A wafer tray needs a hinged lid, 450 a year and 15 to a hand-carried magazine, to press a springy clamp ring on the wafer's edge with about 5 N. From the wafer's axis and the tray plate's top, on which it shuts: the wafer seat is 155 mm across and 8 high; the ring, 177 across with M2 holes 84 out at 45°, has its underside 5 up, 1.4 below the wafer's upper face; two butt hinges 17.5 each side have pins 95 forward and 5.5 up, with undersides 3.5 up and M3 holes 18 apart, 7 behind the pins; and sprung balls of 4 to 9 N, 87 back and 3.5 up, stand 0.8 out of noses 56.3 each side. A finger pushes it open through 20 mm holes in the plate, 43 each side and 80 back; it is wiped with isopropanol.

Thickness decides the clamping: 5 mm puts the ring 1.4 below the wafer's face, and an error of 0.1 changes the force by about 7 %. So the lid is milled from 6061-T6 plate and faced to thickness. In steel, 15 lids would weigh about 2.4 kg more.

The bore is 159, 2 clear of the seat all round. Opening swings its lower edge 0.95 towards the seat near the hinges, which leaves 1. A front tab 66 wide is cut down to 3.5 to carry the hinges.

The tail is 112 wide, so it covers the finger holes and stands 0.3 from the plungers' noses. A ramp under its edge presses the balls back as the lid shuts. They then bear on notch flanks 30° from upright and push down with at least 2 × 4 × tan 30° = 4.6 N. The ring lifts there with 5 × 95 / 182 = 2.6 N.

The model, in build123d:

```python
"""Lid."""

from build123d import *

SIDES = (-1, 1)
GRIP_T = 3.5
CATCH_Y = 87
LID_D = 177
LID_BORE = 159
LID_T = 5
LID_R = 4
TAIL_W, TAIL_Y = 112, 93
LIFT_H, LIFT_DEEP = 1.5, 3  # a rebate under the tail
RAMP_W, RAMP_ANGLE = 0.6, 30  # lead-in for the catches' balls
KEEP_W, KEEP_L, KEEP_R = 1.4, 3, 2  # notches of the same slope, by which the balls press the lid shut
KEEP_X = TAIL_W / 2 - KEEP_W + KEEP_R
TAB_W, TAB_STEP_Y = 66, -82  # the lid's hinge tab
RING_HOLES = [tuple(p.position)[:2] for p in PolarLocations((LID_D + LID_BORE) / 4, 4, 45)]
HINGE_X = 17.5
HINGE_Y = -95
HINGE_W = 25
HINGE_PITCH = 18
HINGE_REACH = 7
HINGE_XS = [s * HINGE_X + k * HINGE_PITCH / 2 for s in SIDES for k in SIDES]
FROM_Y = (Align.CENTER, Align.MIN)
ON_BASE = (Align.CENTER, Align.CENTER, Align.MIN)

with BuildPart() as lid:
    with BuildSketch() as plan:
        Circle(LID_D / 2)
        Rectangle(TAIL_W, TAIL_Y, align=FROM_Y)
        with Locations((0, HINGE_Y)):
            Rectangle(TAB_W, -HINGE_Y, align=FROM_Y)
        fillet(plan.vertices().filter_by(lambda v: LID_R < abs(v.Y) < LID_D / 2), LID_R)
        Circle(LID_BORE / 2, mode=Mode.SUBTRACT)
    extrude(amount=LID_T)
    underside = lid.faces().sort_by(Axis.Z)[0]
    chamfer(underside.outer_wire().edges(), RAMP_W, angle=90 - RAMP_ANGLE, reference=underside)
    with Locations((0, TAB_STEP_Y, GRIP_T)):  # seat for the hinges
        Box(LID_D, HINGE_W, LID_T, align=(Align.CENTER, Align.MAX, Align.MIN), mode=Mode.SUBTRACT)
    with Locations((0, TAIL_Y)):
        Box(TAIL_W, 2 * LIFT_DEEP, LIFT_H, align=ON_BASE, mode=Mode.SUBTRACT)
    with Locations(*[(x, HINGE_Y + HINGE_REACH) for x in HINGE_XS]):
        Hole(3 / 2)
    with Locations(*RING_HOLES):
        Hole(2 / 2)
    with BuildSketch(Plane.XY.offset(LID_T)), Locations(*[(s * KEEP_X, CATCH_Y) for s in SIDES]):
        SlotCenterToCenter(KEEP_L, 2 * KEEP_R, rotation=90)
    extrude(amount=-1.5 * KEEP_R, taper=RAMP_ANGLE, mode=Mode.SUBTRACT)

result = lid.part
```
